A pool cleaner is hauled out of the water by one hand, still full, and then pulls with 160 N. This grip stands on the flat top of its cover, which is 3.5 mm thick and has two 4 mm holes, 70 mm either side of the middle. A charging cap beside it comes within 20 mm of the centre line, and a hand must pass underneath. It lives in sun and chlorinated water. Make 60,000 a year.

A wet hand needs room and a broad bar. The gap is straight for about 83 mm along its top, and the bar is about 25 mm wide, with its upper edges rounded. A large man's fingers are about 23 mm thick at the knuckles, and a grip for lifting wants at least 30 mm. A handle 38 mm high would leave only 24 mm under this bar, so it stands 45 mm high, and the gap is 31 mm. The fingers pull on the lower edges, which are only 2.5 mm wide. Square, and with the ribs flush between them, they would bite into the hand, so they are rounded by 1 mm, and the ribs in the bar end 3 mm higher.

The handle is an ASA arch, injection moulded and open underneath, with 2.5 mm walls. A solid bar 14 mm deep would sink and cool slowly. As a channel of the same depth it sees 160 N x 140 mm / 4 = 5,600 N mm, about 27 MPa at the lower edges, roughly half of what ASA bears. Cross ribs 1.2 mm thick keep the channel's sides from spreading.

The feet are about 26 mm square, clear of the charging cap. A boss in each takes a 3.5 mm thread-forming screw from below, so no screw shows and each carries 80 N straight along its axis.

CAD program (build123d, mm):

```python
"""Handle. Arch, open underneath, with its feet on z = 0."""

import math
from build123d import *

LENGTH = 397
SKIN = 2.5
RIB_DRAFT = 0.6
PILOT_35 = 2.8
BOSS_35 = 7.6
HANDLE_X, HANDLE_FOOT, HANDLE_W, HANDLE_H, HANDLE_BAR = 70, 26, 26, 45, 14
HANDLE_EDGE_R, HANDLE_RIB_RISE = 1, 3  # the round on the lower edges, where the fingers pull; the bar's ribs end so far above them


def tan(degrees):
    return math.tan(math.radians(degrees))


def outline(points, plane=Plane.XY, grow=0.0):
    """A face from corners (u, v) or (u, v, radius), moved outward by grow."""
    corners = [Vector(p[0], p[1]) for p in points]
    turning = math.copysign(1, sum(a.cross(b).Z for a, b in zip(corners, corners[1:] + corners[:1])))
    runs = []
    for k, corner in enumerate(corners):
        into, away = (corner - corners[k - 1]).normalized(), (corners[(k + 1) % len(corners)] - corner).normalized()
        sides = [Vector(way.Y, -way.X) * turning for way in (into, away)]
        corner += (sides[0] + sides[1]) * (grow / (1 + into.dot(away)))
        if len(points[k]) == 2:
            runs.append([corner])
            continue
        radius = max(points[k][2] + grow * math.copysign(1, into.cross(away).Z * turning), 0.3)
        half = math.acos(into.dot(away)) / 2
        crown = corner + (away - into).normalized() * (radius / math.cos(half) - radius)
        runs.append([corner - into * radius * math.tan(half), crown, corner + away * radius * math.tan(half)])
    edges = []
    for run, following in zip(runs, runs[1:] + runs[:1]):
        edges += [Edge.make_three_point_arc(*run)] if len(run) == 3 else []
        edges += [Edge.make_line(run[-1], following[0])] if (run[-1] - following[0]).length > 1e-6 else []
    return plane * Face(Wire(edges))


def box(u0, u1, v0, v1, radius=None):
    return [(u, v, radius) if radius else (u, v) for u, v in ((u0, v0), (u1, v0), (u1, v1), (u0, v1))]


def centred(width, length, radius=None, at=(0, 0)):
    return box(at[0] - width / 2, at[0] + width / 2, at[1] - length / 2, at[1] + length / 2, radius)


def mirrored(half):
    """The whole of an outline that is symmetric about its v axis."""
    return [*half, *((-p[0], *p[1:]) for p in reversed(half))]


def prism(points, start, end, draft=0.0, plane=Plane.XY, grow=0.0):
    """The outline drawn from start to end along the plane's normal, narrowing by the draft."""
    first = outline(points, plane.offset(start), grow)
    if not draft:
        return Solid.extrude(first, plane.z_dir * (end - start))
    last = outline(points, plane.offset(end), grow - abs(end - start) * tan(draft))
    return Solid.make_loft([first.outer_wire(), last.outer_wire()], ruled=True)


def rod(diameter, start, end, draft=0.0, at=(0, 0), plane=Plane.XY):
    """A round boss or pin from start to end along the plane's normal, narrowing by the draft."""
    foot = Plane(plane.from_local_coords((*at, start)), plane.x_dir, plane.z_dir * math.copysign(1, end - start))
    length = abs(end - start)
    return Solid.make_cone(diameter / 2, diameter / 2 - length * tan(draft), length, foot) if draft else Solid.make_cylinder(diameter / 2, length, foot)


def both(*shapes):
    """The shapes, and their twins half a turn about Z."""
    return [*shapes, *(shape.rotate(Axis.Z, 180) for shape in shapes)]


def along_y(points, reach=300):
    """An (x, z) outline drawn right through along Y."""
    return prism(points, -reach, reach, plane=Plane.XZ)


CUT, KEEP = dict(mode=Mode.SUBTRACT), dict(mode=Mode.INTERSECT)


def handle_body(inset):
    foot = HANDLE_X + HANDLE_FOOT / 2
    with BuildPart() as body:
        add(prism(mirrored([(foot + 4, -10), (foot - 16, HANDLE_H, 18)]), -HANDLE_W, HANDLE_W, plane=Plane.XZ, grow=-inset))
        add(prism(mirrored([(HANDLE_W / 2 + 0.4, -10), (HANDLE_W / 2 - 1, HANDLE_H + 0.6, 6)]), -LENGTH, LENGTH, plane=Plane.YZ, grow=-inset), **KEEP)
    return body.part


def handle_gap():
    return along_y(mirrored([(HANDLE_X - HANDLE_FOOT / 2 + 3, -10), (HANDLE_X - HANDLE_FOOT / 2 - 8, HANDLE_H - HANDLE_BAR, 10)]))


with BuildPart() as handle:
    add(handle_body(0))
    add(handle_body(SKIN), **CUT)
    with BuildPart(mode=Mode.PRIVATE) as inside:
        add(both(rod(BOSS_35 - 0.6, 0, HANDLE_H, -RIB_DRAFT, (HANDLE_X, 0))))
        for x in (-HANDLE_X, -40, -20, 0, 20, 40, HANDLE_X):
            add(prism(centred(1.2, 2 * HANDLE_W, at=(x, 0)), 0 if abs(x) == HANDLE_X else HANDLE_H - HANDLE_BAR + HANDLE_RIB_RISE, HANDLE_H, -RIB_DRAFT))
        add(handle_body(1), **KEEP)
    add(inside.part)
    add(handle_gap(), **CUT)
    split(bisect_by=Plane.XY, keep=Keep.TOP)
    # the bar's lower edges; the round runs on down the legs
    fillet(handle.edges().filter_by(Axis.X).filter_by(lambda edge: abs(edge.center().Z - (HANDLE_H - HANDLE_BAR)) < 0.1), HANDLE_EDGE_R)
    with BuildPart(mode=Mode.PRIVATE) as pilots:
        add(both(rod(PILOT_35 + 0.15, 0, HANDLE_H, RIB_DRAFT, (HANDLE_X, 0))))
        add(handle_body(SKIN - 0.5), **KEEP)
    add(pilots.solids(), **CUT)

result = handle.part
```
